The power button of a laboratory instrument sits at the front; the latching mains switch is at the rear. One part must carry the push between them. Distances run rearwards from the floor of the button's pocket, heights from the bench.

- Button pocket: 3.1 mm wide between cheeks, 6 mm high at its mouth and 5.8 mm at its floor, whose edges are rounded 0.5 mm; centred at height 8.
- Guides at 40.5, 170.5 and 300.5: slots 3.5 mm wide, floor at height 5.
- A steel floor lies above, underside at height 10, 1.2 mm thick. It is cut away up to distance 14.5, and has an opening 6 mm wide from 320.7 to 330.3.
- Switch stem above that floor: face at 326.5, centre at height 22, with a slot 2.92 mm wide, 3 mm high and 3.2 mm deep.
- Travel 3 mm; a hard push is 30 N.
- Indoors; the base stays dry.
- 1,200 a year.

All the contact points lie in one upright plane, so the part can be a flat profile, laser-cut from 3 mm aluminium with no bends. It needs no coating in the dry base.

The long bar is 4.7 mm high, from height 5 to 9.7, which leaves 0.3 mm under the steel floor. Between guides 130 mm apart it buckles sideways at about 430 N (π²EI/L², I = 10.6 mm⁴), against a push of 30 N. The same bar in ABS would buckle at about 14 N.

The front 9 mm runs from 5.2 to 10.8 to fill the button's pocket, which at its floor runs from 5.1 to 10.9; that leaves 0.1 mm above and below. Both front corners have a 0.5 mm chamfer, which clears the rounded edges of the pocket's floor. A square end from 5 to 10.8 would lie 0.1 mm too low for the pocket and stop the rod about 0.4 mm short; with only its lower edge raised to 5.2, it would still stop about 0.2 mm short. After the 3 mm stroke these 9 mm end at 12, still inside the cut-away.

At the rear a 5 mm wide riser goes up through the floor opening. The switch's reaction bends it with 30 N × 12.3 mm, about 30 MPa. A tongue 3 mm high and 2.8 mm long presses into the stem's slot.

CAD program (CadQuery, mm):

```python
"""Switch rod. Links the button to the supply's switch.
x runs rearwards, with the floor of the button's pocket at x = -200.5; y is the height from the bench."""

import cadquery as cq

COVER_FRONT = -202
BUTTON_Z = (3.5, 12.5)
CHASSIS_Z = (10, 190)
ROD_T = 3
RISER_Y = (121, 126)
SWITCH_Z = 22

nose, low, top = COVER_FRONT + 1.5, 5, CHASSIS_Z[0] - 0.3
nose_low, nose_top = low + 0.2, BUTTON_Z[1] - 1.7  # 0.1 clear of the button's pocket above and below
bevel = 0.5  # clears the rounded edges of the pocket's floor

rod = (
    cq.Workplane("XY")
    .polyline([
        (nose + bevel, nose_low),
        (nose + 9, nose_low),
        (nose + 9, low),
        (RISER_Y[1], low),
        (RISER_Y[1], SWITCH_Z - 1.5),
        (RISER_Y[1] + 2.8, SWITCH_Z - 1.5),
        (RISER_Y[1] + 2.8, SWITCH_Z + 1.5),
        (RISER_Y[1], SWITCH_Z + 1.5),
        (RISER_Y[1], SWITCH_Z + 4),
        (RISER_Y[0], SWITCH_Z + 4),
        (RISER_Y[0], top),
        (nose + 9, top),
        (nose + 9, nose_top),
        (nose + bevel, nose_top),
        (nose, nose_top - bevel),
        (nose, nose_low + bevel),
    ])
    .close()
    .extrude(ROD_T)
)

result = rod
```
